- Covers two meshing gears at the front of a crusher's lift-off hopper, against fingers and falling fruit.
- Datum: outer face of the hopper's front wall, midway between the gears, level with the frame's top.
- Gears: 62.8 mm across, axes at ±27.5 mm and 13 mm high, from 3 to 28 mm in front of the datum. Rings of 24 mm diameter continue forward on both shafts.
- A frame beam begins 34 mm in front, its top level with the datum; cross members stand 80 mm to each side.
- The front wall is vertical up to 37 mm, then leans forward 27° from vertical. The box sides' outer faces are at ±78 mm. All are stainless sheet and can be welded to.
- The guard goes on and off with the hopper, straight up, and should help to locate it by reaching 12 mm below the frame's top.
- Hosed down. 2,000 a year.

Only 6 mm lies between the gears and the beam, so the front has to be thin and flat. In 1 mm stainless 304 its inner face clears the gears by 4 mm and its outer face clears the beam by 1 mm.

One blank, laser cut and folded, makes front and cheeks. The cheeks fold back outside the box sides and overlap them by 10 mm, with two spot welds each. They stand 1 mm inside the cross members, so the guard helps to centre the hopper. The front rises to about 98 mm, where it meets the leaning wall. A 10 mm lap, folded to the same 27°, takes five spot welds there, so fruit and water slide off.

Two slots open at the bottom let the guard lift over the shafts. They are 31 mm wide and reach 30.5 mm above the frame's top, which leaves 3.5 mm beside the rings and 5.5 mm above, too little for a finger. The underside stays open so that it drains. There the guard alone misses its need: the teeth hang 6.4 mm below it, and fingers can reach them from the open bucket that the frame stands on. A floor on the guard would catch on the gears as the hopper lifts, so the frame's designer is asked for a stainless tray that stays in the frame. It measures 160 x 35 mm, from cross member to cross member and from the beam back to the inner face of the hopper's front wall. Its floor lies 22 mm below the frame's top, 3.6 mm under the teeth, and has 4 mm drain holes. Its edges turn up to 14 mm below the frame's top, which leaves a gap of 2 mm under the guard and the wall. The wall has two slots, 28 mm wide and open at the bottom, for the gears' 24 mm hubs. Two tabs on the tray's back edge, 24 mm wide, stand in these slots and reach up to 1 mm below the frame's top, 2 mm under the hubs. Only with this tray is the need met.

The crusher's rollers stay open to the bucket, so the front also carries a warning, which the laser marks before folding: KEEP HANDS OUT / OF THE BUCKET / WHILE CRANKING, in three lines of 10 mm letters above the slots. The model still lacks this warning, so it must be added to the laser's file.

The part in CadQuery (millimetres):

```python
"""Gear guard.

X runs across, Y up from the frame's top, and Z forward from the inner face
of the guard's front, which lies 32 mm in front of the brief's datum.
"""

import cadquery as cq
from math import atan, cos, degrees, radians, sin, tan

CENTRES = 55
ROLLER_L = 110
GEAR_W = 25
HUB_L = 8
ROTOR_L = ROLLER_L + HUB_L + GEAR_W
SHEET = 1
LAP = 10
HOPPER_Y = (ROTOR_L - ROLLER_L) / 2
THROAT_X, THROAT_Y, THROAT_Z = 77, 59, 37
MOUTH_Y = 147
MOUTH_Z = 208
END_LEAN = atan((MOUTH_Y - THROAT_Y) / (MOUTH_Z - THROAT_Z))
GUARD_Y, SLOT_W, SLOT_TOP = 76.5, 31, 30.5
SPOT_D = 5.5
SPOT_DEPTH = 0.2
SPIGOT = 12


def bend(edge, length, angle, t=SHEET):
    """Makes a bend of radius t at the base panel's edge (+ folds up), from a workplane standing on the middle of that edge."""
    centre = 2 * t if angle > 0 else -t
    return edge.rect(length, t, centered=(True, False)).revolve(abs(angle), (0, centre), (1, centre))


def setback(angle, t=SHEET):
    return 2 * t * tan(angle / 2)


def spot_welds(body, face, count, span):
    """Adds a row of electrode dents along a lap."""
    return (
        body.copyWorkplane(face)
        .rarray(span / (count - 1), 1, count, 1)
        .circle(SPOT_D / 2)
        .cutBlind(-SPOT_DEPTH)
    )


depth = GUARD_Y + HOPPER_Y - THROAT_Y - 2 * SHEET
top = THROAT_Z + depth / tan(END_LEAN) - 1.5 * setback(END_LEAN)
corner, lean = top - 2 * SHEET, degrees(END_LEAN)

# Base panel, slotted for the two shafts; the warning, laser marked on its outer face above the slots, isn't modelled
base = (
    cq.Workplane("XY", origin=(0, -SPIGOT, 0))
    .rect(2 * THROAT_X, top + SPIGOT, centered=(True, False))
    .extrude(SHEET)
    .rarray(CENTRES, 1, 2, 1)
    .slot2D(2 * (SLOT_TOP + SPIGOT), SLOT_W, 90)
    .cutBlind(SHEET)
)

# Cheeks, folded down at the sides
drop = depth + LAP
cheek = (
    cq.Workplane("YZ", origin=(THROAT_X + SHEET, 0, 0))
    .polyline([
        (-SPIGOT, -SHEET),
        (corner, -SHEET),
        (corner - (drop - SHEET) / tan(END_LEAN), -drop),
        (-SPIGOT, -drop),
    ])
    .close()
    .extrude(SHEET)
)
cheek = spot_welds(
    cheek, cq.Workplane("YZ", origin=(THROAT_X + 2 * SHEET, LAP, -depth - LAP / 2)), 2, LAP
)
side_edge = cq.Workplane("YZ", origin=(THROAT_X, (corner - SPIGOT) / 2, 0))
cheek = cheek.union(bend(side_edge, corner + SPIGOT, -90))

# Lap, folded up to lie on the hopper's end
lap_plane = cq.Plane(
    origin=(0, top + 2 * SHEET * sin(END_LEAN), 2 * SHEET * (1 - cos(END_LEAN))),
    xDir=(1, 0, 0),
    normal=(0, -sin(END_LEAN), cos(END_LEAN)),
)
inset = LAP / tan(radians(60))
lap = (
    cq.Workplane(lap_plane)
    .polyline([
        (-THROAT_X, 0),
        (THROAT_X, 0),
        (THROAT_X - inset, LAP),
        (-THROAT_X + inset, LAP),
    ])
    .close()
    .extrude(SHEET)
)
lap = spot_welds(
    lap, cq.Workplane(lap_plane).workplane(offset=SHEET).center(0, LAP / 2), 5, 2 * (THROAT_X - LAP)
)
top_edge = cq.Workplane("XZ", origin=(0, top, 0))
lap = lap.union(bend(top_edge, 2 * THROAT_X, lean))

result = base.union(cheek).union(cheek.mirror("YZ")).union(lap)
```
